This closes the top of a small steel cabinet in which a robot parks a tool. Nobody must be able to reach in from above, so no gap may exceed 4 mm.

The opening lies between two side sheets whose inner faces are 397 mm apart. In front it starts at the rear face of a square tube, y = 0. At the back it ends at a frame that leans forward by 20° as it rises; at the level of the cabinet's top its face is at y = 386, and lower down it is further back. The top should be flush with the side sheets.

People will put things on it, so allow 200 N at the middle. Ten a year, painted with the cabinet.

A flat sheet is enough: 396 x 384 mm, laser-cut from 3 mm DC01 and welded to the side sheets. At 397 mm it would fill the width exactly, which leaves no play to slide it in between the side sheets. So it is 1 mm narrower; the weld seams easily bridge the 0.5 mm that this leaves on each side.

At the back it stops short of the leaning frame, which lets it slide in level after the frame is welded. The frame leans forward as it rises, so the gap is smallest at the top. It is about 2.4 mm there and 3.4 mm at the underside, both within the 4 mm allowed.

For the load I count only the span between the side sheets. 200 N at the middle make 20 N m, and a strip 384 mm wide and 3 mm thick has 576 mm³. That gives 34 MPa and a sag of about 1.4 mm. Folded edges would stiffen it, but nothing here asks for them.

The model, in CadQuery:

```python
"""Cabinet roof. Here y = 0 is the front face of the square tube; its rear face, the brief's y = 0, lies at y = 50."""

from math import radians, tan
import cadquery as cq

TUBE = 50
STATION_WIDTH = 415
STAND_TOP = 785
CABINET_TOP = 1372
FRAME_LEAN = 20
FRAME_FOOT_Y = 650
ROOF_REAR = FRAME_FOOT_Y - (CABINET_TOP - STAND_TOP) * tan(radians(FRAME_LEAN))

result = (
    cq.Workplane("XY", origin=(9.5, TUBE, 0))
    .box(STATION_WIDTH - 2 * 9.5, int(ROOF_REAR) - 2 - TUBE, 3, centered=False)  # 0.5 mm short of each side sheet, so that it goes in
)
```
